A noodle basket needs a grip that both a cook and a robot can hold while the basket comes out of boiling water. It fits between the two upright legs of a steel wire stay: 4 mm wire, centres 28 mm apart, straight and parallel for 148 mm. The stay is already welded when the grip goes in, and it can spring a little.

The robot's fingers are up to 32 mm wide along the grip and close in the plane of the legs with up to 133 N. Each has a channel 12 mm wide and 4 mm deep running along the grip. The wires must lie in these channels, and the fingers must bear on the grip itself. A full basket weighs 13 N. Expect steam, splashes and daily washing. We need 200 a year.

A hand holds this just above boiling water, so I want a material that conducts heat badly. Beech does, and it comes as dowel that needs little work.

The wood doesn't cover the wires, though. They stand 2 mm out of it, right under the fingers, and steam can bring them near 100 °C. Bare steel burns skin within ten seconds from about 55 °C, so this is no grip for bare hands. A sleeve on the wires could be only 0.6 mm thick before the robot's fingers pressed on it, too thin to keep that heat off. The cook needs a waterproof, heat-resistant glove, and the station's manual and a sign at the boiler must say so before a basket is used.

The diameter follows from the robot. The edges of a 12 mm channel meet a 28 mm rod 12.6 mm from its axis, which puts the channel's floor at 16.6. The wires reach out to 16.0, so the wood takes the grip, with 0.6 mm to spare. A 27 mm rod would leave only 0.1 mm: turned 0.2 mm too thin, it lets the floor press on the wires. With a 26 mm rod the floor would come to 15.5.

The robot's fingers meet this rod after 10.85 mm of travel each. The gripper's closing move is set to 11.2 mm, and should stay there: the 0.35 mm that the wood doesn't let them travel is what makes the fingers press. A move that ended short of 10.85 would let a hot basket drop.

Two grooves, 4 mm wide and 2 mm deep, run the full length on opposite sides. Their floors are 24 mm apart, which is the gap between the legs. The legs spring over the rod, 1.9 mm each, and drop into the grooves, and glue holds them. A leg that stays splayed is pinched back to the floor of its groove before the glue sets.

At 116 mm long it suits a hand and leaves 32 mm of straight leg free. The ends have 1.5 mm chamfers, turned on the lathe; the grooves are milled.

The part in FreeCAD (millimetres):

```python
"""Basket handle. Sprung between the legs of its stay, which lie in its grooves."""

import FreeCAD as App
import Part
from FreeCAD import Vector

HANDLE_D = 24
HANDLE_Z = (36, 152)
HANDLE_WIRE = 4

height = HANDLE_Z[1] - HANDLE_Z[0]

handle = Part.makeCylinder((HANDLE_D + 4) / 2, height, Vector(0, 0, HANDLE_Z[0]))  # thick enough to keep the robot's fingers off the wires
rims = [e for e in handle.Edges if isinstance(e.Curve, Part.Circle)]
handle = handle.makeChamfer(1.5, rims)

for side in (-1, 1):
    x = min(side * HANDLE_D / 2, side * HANDLE_D)
    groove = Part.makeBox(HANDLE_D / 2, HANDLE_WIRE, height, Vector(x, -HANDLE_WIRE / 2, HANDLE_Z[0]))
    handle = handle.cut(groove)

result = handle.removeSplitter()
Part.show(result)
```
